- Landing foot under each motor of a small drone; a lamp inside must show through it from below.
- Measure from the rotor's axis and the ground.
- Motor cup above: underside at z 7.5, 19.4 mm across, with a recess 17.1 mm across and 2.9 deep.
- A boss in the cup's middle ends at z 5.4, with a pilot for a 1.7 x 6 mm screw (head 3.2 across, 1.4 high).
- The lamp board, 13.2 mm across and 0.8 thick, with a 1.9 mm hole, must be pressed against that boss.
- A key 2.6 mm wide sticks into the recess on one side; the lamp's and motor's leads leave opposite, in a channel 2.8 mm wide.
- Hard landings put up to 10 N on it, on floors and gravel.
- 400,000 a year.

Light and knocks both go through this part, which points to polycarbonate, smoked so that the lamp glows rather than glares. It is injection moulded, parted at the shoulder under the cup.

One screw does two jobs. Its well rises in the middle to z 4.6 and clamps the lamp board against the cup's boss. The head seats at z 3.4, so its top stays 2 mm clear of the ground. After 1.2 mm of plastic and 0.8 mm of board, 4 mm of thread is left in the boss.

The shoulder lies at z 7.3, 0.2 mm below the cup, so that the well always lands first. If the shoulder met the cup just as the well meets the board, a board 0.08 mm thin and 0.05 mm of scatter in each of the two mouldings would leave it up to 0.18 mm loose. The spigot's top, at z 10.1, has 0.3 mm above it in the recess, so it doesn't land first either.

A spigot 2.8 mm high reaches 2.6 mm into the recess, with 0.1 mm of play a side, and takes sideways knocks off the screw. It has two opposite notches, 2.8 mm wide at the bottom: one for the key, one for the leads. The outside is a bowl, 18.2 mm across at the cup and 9.6 at the ground, with a floor about 1.15 mm thick.

The part in CadQuery (millimetres):

```python
"""Foot."""

import cadquery as cq
from math import radians, tan

THICK_WALL = 1.2
DRAFT = 0.6
SHUT_OFF = 3  # lean of the notches' sides, in degrees
CLEAR = 1.9
HEAD_ROOM = 3.6
LEAD_IN = 0.3
PLAY = 0.1  # a side, where a piece drops into a moulded seat
CUP_LOW = 7.5
SHOULDER = CUP_LOW - 0.2  # the gap lets the well land first and press the lamp board
CUP_R = 9.6
CUP_BORE = 8.55
CHANNEL_W = 2.8
FOOT = [(9.1, SHOULDER), (8.4, 3.8), (7.2, 1), (4.8, 0)]  # radius, height
FOOT_SPIGOT, FOOT_SEAT = 2.8, 3.4  # one screw from below holds foot and lamp board
LAMP_Z = 4.6


def post(d, tip, root, draft=DRAFT):
    """A round boss or core, d across at the height tip and growing toward the height root."""
    height = abs(root - tip)
    cone = cq.Solid.makeCone(
        d / 2, d / 2 + height * tan(radians(draft)), height, cq.Vector(0, 0, tip), cq.Vector(0, 0, root - tip)
    )
    return cq.Workplane(obj=cone)


def rib(x0, x1, y0, y1, tip, root, draft=DRAFT):
    """A rib or pocket with these sides at the height tip, growing toward the height root."""
    grow = abs(root - tip) * tan(radians(draft))
    return (
        cq.Workplane("XY", origin=((x0 + x1) / 2, (y0 + y1) / 2, tip))
        .rect(abs(x1 - x0), abs(y1 - y0))
        .workplane(offset=root - tip)
        .rect(abs(x1 - x0) + 2 * grow, abs(y1 - y0) + 2 * grow)
        .loft(ruled=True)
    )


def make_foot():
    """Landing foot; the lamp shines through it."""
    inside, top = CUP_BORE - THICK_WALL, SHOULDER + FOOT_SPIGOT
    inner = [(inside, SHOULDER), *((r - 1.15 * k, z + 1.15 * m) for (r, z), k, m in zip(FOOT[1:], (1.2, 0.8, 0.1), (0.2, 0.65, 1)))]
    foot = (
        cq.Workplane("XZ")
        .moveTo(*FOOT[0])
        .spline(FOOT[1:], includeCurrent=True)
        .lineTo(0, 0)
        .lineTo(0, inner[-1][1])
        .lineTo(*inner[-1])
        .spline(inner[-2::-1], includeCurrent=True)
        .lineTo(inside + 0.05, top)
        .lineTo(CUP_BORE - PLAY - LEAD_IN, top)
        .lineTo(CUP_BORE - PLAY - 0.03, top - 0.4)
        .lineTo(CUP_BORE - PLAY, SHOULDER)
        .close()
        .revolve(360, (0, 0), (0, 1))
    )
    foot = foot.union(post(HEAD_ROOM + 2 * THICK_WALL, LAMP_Z, THICK_WALL / 2))  # the screw's well, which carries the lamp board
    foot = foot.cut(post(HEAD_ROOM, FOOT_SEAT, 0))
    foot = foot.cut(cq.Workplane("XY", origin=(0, 0, FOOT_SEAT)).circle(CLEAR / 2).extrude(LAMP_Z - FOOT_SEAT))
    # one notch for the leads, the other for the cup's key
    notch = rib(inside - 1, CUP_R, -CHANNEL_W / 2, CHANNEL_W / 2, SHOULDER, top, SHUT_OFF)
    return foot.cut(notch).cut(notch.rotate((0, 0, 0), (0, 0, 1), 180))


result = make_foot()
```
